A robot's column stands inside a sheet cover that hides cables and air lines. This part closes one long side of it.

Datum: the column's axis and the deck's top. This side faces -y.
- Outer face at y -175.
- The cover's front and top are one bent sheet between the two sides. Its outer faces are at x -220 and z 849, and the bend between them has a 4 mm outside radius.
- A control cabinet begins at x 239. Leave a visible gap of about 2 mm.
- The cam of the cabinet door's lock swings into the cover as far as x 230, between y -157 and -151 and between z 410 and 452. Keep its way free.
- The deck has M5 threads at x -142 and 160 on y -189. Washers are 10 across, and the screws are driven from above.
- No load from the robot, but people lean on it.
- No opening is needed on this side.

The shop needs 200 a year.

This is a closing panel with one bend, and a stiffener welded inside. I use 2 mm DC01, laser cut and bent, which welds cleanly to the front sheet.

The sheet alone would not stand up to a leaning shoulder, because its edge along the cabinet is free over the whole height. Under 300 N at mid-height that edge would give by 300 x 849³ / (192 x 210000 x 267) = 17 mm, even if 400 mm of the panel's width shares the load and both ends are held rigidly. So this edge has a stiffener: a 30 x 30 x 3 angle of S235, stitch-welded to the inner face from z 6 to z 845 to clear the foot's bend and the top sheet. One leg lies on the panel from x 190 to 220, and the other stands inward at x 220, 10 mm clear of the lock's cam. A flange of that depth bent from the edge itself would block the cam. The angle alone has a second moment of 14000 mm⁴. It gives by 300 x 849³ / (48 x 210000 x 14000) = 1.3 mm, even on hinged ends, at 98 MPa against the 235 MPa at which S235 yields, and the panel's edge, 17 mm beyond it, gives little more.

The panel is 457 x 849 mm and ends at x 237, which leaves the 2 mm seam to the cabinet. Its top front corner has a 4 mm radius to follow the bend of the neighbouring sheet, so the welded edge runs on without a step.

The foot turns outward by 22 mm. Turned inward, its screws would be shut inside the cover. With the screws 14 mm from the face, a 10 mm washer has 9 mm to the wall for the driver and 3 mm to the foot's edge. The two holes are 6.6 mm for M5, so the welded cover can be shifted to meet the threads. The bend has a 2 mm inside radius.

The model, in CadQuery:

```python
"""Near cover side."""

import cadquery as cq

DECK_TOP = 240
MOUNT = 1090  # the arm's mounting face
CAB_X0 = -220
CAB_SEAM = 238
CAB_W = 350
CAB_H = MOUNT - DECK_TOP - 1
CAB_T = 2
CAB_FLANGE, CAB_SCREW_OUT = 22, 14
COVER_SCREWS = (-142, 160)
ANGLE_X, ANGLE_LEG, ANGLE_T, ANGLE_Z = 220, 30, 3, (6, 845)  # stiffener of S235; its standing leg ends at ANGLE_X, clear of the lock's cam

SKIRT_Y = CAB_W / 2 + CAB_SCREW_OUT
BEND = 2 * CAB_T


def side_panel(x0, x1, screws):
    y = -CAB_W / 2
    section = [
        (y - CAB_FLANGE, 0),
        (y + CAB_T, 0),
        (y + CAB_T, CAB_H),
        (y, CAB_H),
        (y, CAB_T),
        (y - CAB_FLANGE, CAB_T),
    ]
    holes = (
        cq.Workplane("XY")
        .pushPoints([(x, -SKIRT_Y) for x in screws])
        .circle(6.6 / 2)
        .extrude(CAB_T)
    )
    return (
        cq.Workplane("YZ", origin=(x0, 0, 0))
        .polyline(section)
        .close()
        .extrude(x1 - x0)
        .edges(cq.selectors.NearestToPointSelector(((x0 + x1) / 2, y, CAB_T)))
        .fillet(CAB_T)
        .edges("|X")
        .edges(">Y and <Z")
        .fillet(BEND)
        .edges("|Y")
        .edges("<X and >Z")
        .fillet(BEND)
        .cut(holes)
    )


def stiffener():
    """An angle, stitch-welded to the inner face along the cabinet."""
    x, (z0, z1), face = ANGLE_X, ANGLE_Z, -(CAB_W / 2 - CAB_T)
    back, tip = face + ANGLE_T, face + ANGLE_LEG
    corners = [(x - ANGLE_LEG, face), (x, face), (x, tip), (x - ANGLE_T, tip), (x - ANGLE_T, back), (x - ANGLE_LEG, back)]
    return cq.Workplane("XY", origin=(0, 0, z0)).polyline(corners).close().extrude(z1 - z0)


result = side_panel(CAB_X0, CAB_SEAM - 1, COVER_SCREWS).union(stiffener())
```
